Needed: a solid stop for the recoil of a track's idler, 60 a year. The idler is backed by a coil spring with a rod through its middle, and the recoil must end before the spring is overloaded.

Distances are along the rod from the front end of the rear spring seat.

- Rear seat: fixed. Its end is a flat ring, 17 inside and 28 outside.
- Front seat: moves with the idler. Its end is the same ring, at 188 in the normal position.
- Recoil allowed: 20.
- Rod: 16 mm, sliding.
- Spring: 36 mm inside diameter.
- Load: the spring normally carries the idler. If it breaks, the whole 6.8 kN of a stalled track comes on the stop.
- It stands in sandy water and can't be reached without taking the track unit apart, so it must not come loose.

A tube round the rod fits the space between rod and spring and meets both seats squarely. Its length follows from the travel: 188 − 20 = 168 mm.

I take 25 × 3 tube in 304. The 19 bore leaves 1.5 mm round the rod, and the outside stays 5.5 clear of the spring. Both ends land wholly on the seats' flat rings, with 1.5 mm left outside for a weld. The section is 207 mm², so 6.8 kN gives 33 MPa. At this length the tube is far too stocky to buckle.

It is welded to the rear seat, so it can't wander along the rod and rattle. Sawing stock tube square is all the work there is. A turned part would gain nothing, because the stop's position only has to hold to a few tenths.

CAD program (OpenSCAD, mm):

```openscad
// Stop tube.

$fn = 96;

RECOIL = 20;
SEAT_T = 5;
SEAT_L = 125;
SPRING_L = 428;

// welded to the rear seat: it ends the recoil, and the spring can't be overwound
STOP_TUBE_D = 25;
STOP_TUBE_WALL = 3;
STOP_TUBE_L = SPRING_L - RECOIL - 2 * (SEAT_L - SEAT_T);

module tube(d, wall, length) {
    linear_extrude(height = length)
        difference() {
            circle(d = d);
            circle(d = d - 2 * wall);
        }
}

tube(STOP_TUBE_D, STOP_TUBE_WALL, STOP_TUBE_L);
```
